Two wire reels hang behind the column of our welding cart on one sloping tube. I need the piece that fixes this tube to the column without drilling the column, so that its height can still be changed.

The column is 60 mm square. Measured down from its top, four M10 × 80 bolts come past its sides from an 8 mm plate on the front face, at depths of 14 and 90 mm and 37 mm to each side of the middle. They have to end in your part, on the rear face. The tube is 35 mm in diameter; its axis meets your part's outer face 40 mm below the top and rises rearward at 35 degrees. It is attached permanently.

Reels, cases and tube weigh about 41 kg, centred roughly 305 mm behind that face. A cap overhangs the column's top, so don't go above it. Outdoor use, 12 a year.

The bolts already run past the column, so a flat plate with threads closes the clamp and no loose nuts are needed. It is laser-cut from 10 mm S235 and tapped M10 at the four corners; S235 welds well to the tube. Zinc-plating comes after that weld, whose heat would burn the zinc off and give off fumes.

The load is 41 × 9.81 × 0.305 = 123 N m. Over the 76 mm between the bolt rows this adds 123 / 0.076 / 2 = 810 N to each upper bolt, little for an M10. Ten millimetres give the bolts one diameter of thread.

The plate is 102 × 104 mm with 6 mm corners, which leaves 14 mm from each hole's centre to the nearest edge. Its top is level with the column's, just under the cap.

Cut at a slant, the tube's foot is 35 / cos 35° = 43 mm high. It fits between the four bolts with room for a weld all round.

CAD program (build123d, mm):

```python
"""Reel arm plate.

The origin is the middle of the face that lies on the column, 52 mm below the column's top; y runs up, z rearward.
COLUMN_TOP and TOP_CLAMP_Z are the heights of the column's top and of the plate's middle on the cart; only their difference counts here.
"""

from build123d import *

COLUMN_TOP = 1110
CLAMP_T = 10
CLAMP_BOLT = 37
TOP_CLAMP_Z = 1058
TOP_CLAMP_RISE = 38
CUT, SIDES = Mode.SUBTRACT, (1, -1)


def corners(x, y):
    return [(i * x, j * y) for i in SIDES for j in SIDES]


def holes(d, points):
    """Round holes in the sketch at hand."""
    with Locations(*points):
        Circle(d / 2, mode=CUT)


with BuildPart() as plate:
    with BuildSketch():
        RectangleRounded(2 * CLAMP_BOLT + 28, 2 * (COLUMN_TOP - TOP_CLAMP_Z), 6)
        holes(10, corners(CLAMP_BOLT, TOP_CLAMP_RISE))
    extrude(amount=CLAMP_T)

result = plate.part
```
